- Top deck of a welded steel frame in a film-sealing machine. It holds the camshaft's upper bearing and the pivots of two sealing arms.
- Origin: camshaft axis at the deck's top face; x forward, mm.
- Camshaft: 20 in diameter, vertical. It goes into the finished frame from behind, with a 102 mm cam already fixed on it below this deck.
- Bearing: flange unit UCFL 204 on top, M10 bolts at y ±45.
- Pivot posts on top, at x 100, y ±64: M10 bolts from below.
- Load on each post, outward: 385 N from the sealing bar, 17.5 above the deck, and 370 N from the cam, 68 above it.
- Frame: the front plate's back face is at x 155.8, 226 wide. Two legs, 25 square, end under the deck at x -44.5, y ±100.5.
- 300 a year, for a dry cabinet.

The camshaft decides the shape. With a 102 mm cam on it, the shaft can't be lowered through a round hole, so a slot 26 wide runs in from the rear edge and ends round the shaft's axis. That leaves 3 mm all round the 20 mm shaft. The bearing's bolts, 45 to each side, hold on solid plate beyond the slot.

The slot costs strength between the two posts, where the arms bend the deck with 385 N x 17.5 mm + 370 N x 68 mm = 32 N m. In front of the slot 143 mm of plate remains: 143 x 6² / 6 = 858 mm³, so about 37 MPa on average. Plate of 6 mm is ample.

It is S235, because it is welded to the front plate and onto the legs' ends, and it is zinc plated with the frame. All holes are plain clearance holes for bolts, so the laser finishes the piece in one operation.

CAD program (CadQuery, mm):

```python
"""Upper deck."""

import cadquery as cq

NEAR, FAR = -1, 1  # the -y side and the +y side
SIDES = (NEAR, FAR)
CLEAR = {3: 3.4, 4: 4.5, 5: 5.5, 6: 6.6, 8: 9, 10: 11}
SKIN = 1.2
FACE_T = 8
PLATE_T = 6
FRAME_W = 226
DECK_END = -222
PLATE_BACK = -SKIN - FACE_T
PIVOT_X = -65
PIVOT_Y = 64
CAM_X = -165
UCFL_PITCH = 90
TAIL = PIVOT_X - CAM_X


def about(size):
    return -size / 2, size / 2


def deck():
    return (
        cq.Workplane("XY")
        .box(PLATE_BACK - DECK_END, FRAME_W, PLATE_T, centered=False)
        .translate((DECK_END - CAM_X, -FRAME_W / 2, -PLATE_T))
        .pushPoints([(TAIL, s * PIVOT_Y) for s in SIDES])
        .hole(10.2)
    )


plate = (
    deck()
    .moveTo(-60, 0)
    .slot2D(146, 26)
    .cutBlind(-PLATE_T)
    .pushPoints([(0, y) for y in about(UCFL_PITCH)])
    .hole(CLEAR[10])  # UCFL 204
)

result = plate
```
